A waving figure's elbow shaft, 12 mm, runs in two flange bearings. This part holds the outer one and stands on the 5 mm steel floor of the arm's bracket. All sizes start from the shaft's axis. The floor's surface is 62 mm below it and runs at full width from 22 mm ahead to 170 mm behind; its edge stops 2.5 mm outside the plate's inner face, which leaves a corner open for the weld, and has two notches, 20.3 mm wide and 2.5 mm deep, centred 10 and 140 mm behind. The bearing's two M6 bolts sit 24 mm above and below the axis. A plastic cover is screwed on with an M4, 80 mm behind and 30 mm below. A tug on the baton loads the bearing, whose balls run 5.5 mm outside the plate's outer face, with 940 N across the shaft and up to 100 N along it; a pull on the elbow gives 150 N along it, 42 mm above the floor. Left and right arms together need 20 a year.

The tug on the baton is the load that bends the plate most over its foot. With the arm raised, its 940 N act 8 mm outside the plate's middle and give 7.5 N m, and its 100 N, 62 mm above the floor, add 6.2 N m; the pull on the elbow gives 6.3 N m. With 13.7 N m on 100 mm of root, 5 mm S235 sees about 33 MPa, stays stiff, and matches the floor for welding. The weld in the open corner is only 2.5 mm thick, and a locating tab fills 20 mm of those 100 mm. The 80 mm of weld that remain see about 165 MPa, under the steel's yield of 235 MPa, so the weld must fill the corner along the whole foot, save where the tabs sit.

The outline follows the loads: 192 mm long at the floor, about 100 mm tall at the bearing, and sloping down to 16 mm at the rear. A 22 mm radius runs round the upper bearing bolt. Two tabs, 20 × 4 mm, drop into the floor's notches and set the position before welding.

A 16 mm hole clears the shaft, 6.6 mm holes take the bearing's bolts, and one M4 thread takes the cover's screw. The flat plate serves either arm. It is laser-cut, tapped, and powder-coated after welding, with the thread masked.

CAD program (build123d, mm):

```python
"""Outer cheek. Carries the outer bearing. It stands on the bracket's web, two tabs locate it there, and the weld fills the open corner"""

from build123d import *

SIDES = (1, -1)
CLEAR_M6 = 6.6
TAPPED_M4 = 4
BEARING_PITCH = 48
BRACKET_T = 5
BRACKET_NOSE = 22
OUTER_TAIL = -170
SHAFT_CLEAR = 16
ELBOW_R = 65
COVER_T = 3
BRACKET_WEB = COVER_T - ELBOW_R
CHEEK_TABS = (-140, -10)
CHEEK_TAB = (20, 4)
OUTER_CHEEK = [(BRACKET_NOSE, BRACKET_WEB, 0), (BRACKET_NOSE, 52, 22), (OUTER_TAIL, -46, 6), (OUTER_TAIL, BRACKET_WEB, 0)]  # corners: distance ahead of the shaft, distance above it, radius
COVER_SCREW = (-80, -30)


def outline(corners):
    """A face through corners x, y, radius."""
    with BuildSketch() as sketch:
        Polygon(*[c[:2] for c in corners], align=None)
        for x, y, radius in corners:
            if radius:
                fillet(sketch.vertices().sort_by_distance((x, y, 0))[0], radius)
    return sketch.sketch


def discs(points, d):
    return [Face(Wire.make_circle(d / 2, Plane((x, y, 0)))) for x, y in points]


BEARING_BOLTS = [(0, k * BEARING_PITCH / 2) for k in SIDES]

with BuildPart() as part:
    with BuildSketch():
        add(outline(OUTER_CHEEK))
        with Locations(*[(s, BRACKET_WEB) for s in CHEEK_TABS]):
            Rectangle(*CHEEK_TAB, align=(Align.CENTER, Align.MAX))
        add(discs([(0, 0)], SHAFT_CLEAR) + discs(BEARING_BOLTS, CLEAR_M6) + discs([COVER_SCREW], TAPPED_M4), mode=Mode.SUBTRACT)
    extrude(amount=BRACKET_T / 2, both=True)

result = part.part
```
